- Top cover of a tracked robot's narrow body; it carries electronics and the rear lifting handle.
- Datum: the body's middle and the upper edge of its two side frames; x to the rear.
- The frames' outer faces are 82 mm apart and end at x = 308. Moving track lugs start 43 mm from the centreline. The arm's base ends at x = -186.
- M5 threads below, on the centreline: x = -177, -130, 110, 272.
- Handle: two M5 screws 64 apart, 17 above the datum, on an upright face at x = 311. Its grip is 42 further back and is lifted with 200 N.
- Power board: holes 88 x 62, centred at x = -134, y = 3, raised 10.
- Four shelf posts, M3: x = 42 and 198, y = 33 each side. Camera bracket, M3: x = 6 and 18.
- Converter, M3: (-82, -2.5) and (-12, -20.5).
- Cable bundles pass at (-48, 22) and (14, -25).
- Two a year.

Lifting by the handle sets the thickness. The grip is 81 mm behind the last screw, so 200 N bends the sheet there with 16 N m. At 3.04 mm, with the screw hole out, that is 141 MPa, and 5052-H32 yields at about 190. Half the thickness would see four times the stress and fold.

The sheet is laser-cut, 80 mm wide to stay 3 mm off the lugs, and bent once: a 26 mm flange at the rear gives the handle its upright face. The frames' edges support the rest along its length.

Screws for the posts and the camera bracket come from below and are countersunk, since the underside lies on the frames. The power board stands on four pressed-in standoffs. Two slots, 46 x 22 and 36 x 14 mm with rounded corners, let the cables through and take rubber edging.

CAD program (CadQuery, mm):

```python
"""Deck."""

import cadquery as cq

SHEET = 3.04
BEND_R = 4  # inside radius of the bent pieces
CLEAR = {3: 3.4, 5: 5.5}  # ISO 273 medium
STANDOFF_D = 4.2
DECK_POSTS = [-130, 110, 272]
BASE_X = -286
NOSE_DECK_X = 109
DECK_SPAN, DECK_WIDTH, DECK_FLANGE = (-185, 311), 80, 26
DECK_SLOTS = [(-48, 22, 46, 22), (14, -25, 36, 14)]  # cable ways
HANDLE_SPAN = 64
HANDLE_Y = 17
POWER = (96, 70)
BOARD_INSET = 4
POWER_XY = (-134, 3)
CONVERTER_AT = (-47, -11.5)
CONVERTER_EARS = [(-35, 9), (35, -9)]
SHELF_POSTS = [(x, y) for x in (42, 198) for y in (-33, 33)]
MAST_FOOT = (6, 18)


def corners(size, inset, at=(0, 0)):
    return [(at[0] + i * (size[0] / 2 - inset), at[1] + j * (size[1] / 2 - inset)) for i in (-1, 1) for j in (-1, 1)]


DECK_SCREWS = [(BASE_X + NOSE_DECK_X, 0), *((x, 0) for x in DECK_POSTS)]

x0, x1 = DECK_SPAN
bend = BEND_R + SHEET

deck = (
    cq.Workplane("XZ")
    .moveTo(x0, 0)
    .lineTo(x1 - bend, 0)
    .tangentArcPoint((x1, bend), relative=False)
    .lineTo(x1, DECK_FLANGE)
    .lineTo(x1 - SHEET, DECK_FLANGE)
    .lineTo(x1 - SHEET, bend)
    .tangentArcPoint((x1 - bend, SHEET), relative=False)
    .lineTo(x0, SHEET)
    .close()
    .extrude(DECK_WIDTH / 2, both=True)
)

deck = (
    deck.copyWorkplane(cq.Workplane("XY", origin=(0, 0, SHEET)))
    .pushPoints(DECK_SCREWS)
    .hole(CLEAR[5])
    .pushPoints(corners(POWER, BOARD_INSET, POWER_XY))
    .hole(STANDOFF_D)
    .pushPoints([(CONVERTER_AT[0] + x, CONVERTER_AT[1] + y) for x, y in CONVERTER_EARS])
    .hole(3)
)

# Countersinks for ISO 10642 heads.
deck = (
    deck.faces("<Z")
    .workplane(origin=(0, 0, 0))
    .pushPoints([(x, 0) for x in MAST_FOOT] + SHELF_POSTS)
    .cskHole(CLEAR[3], 2 * 1.12 * 3, 90)
)

for x, y, length, width in DECK_SLOTS:
    slot = (
        cq.Workplane("XY")
        .box(length, width, SHEET, centered=(True, True, False))
        .edges("|Z")
        .fillet(5)
        .translate((x, y, 0))
    )
    deck = deck.cut(slot)

deck = (
    deck.faces(">X")
    .workplane(origin=(x1, 0, 0))
    .pushPoints([(s * HANDLE_SPAN / 2, HANDLE_Y) for s in (-1, 1)])
    .hole(CLEAR[5], SHEET)
)

result = deck
```
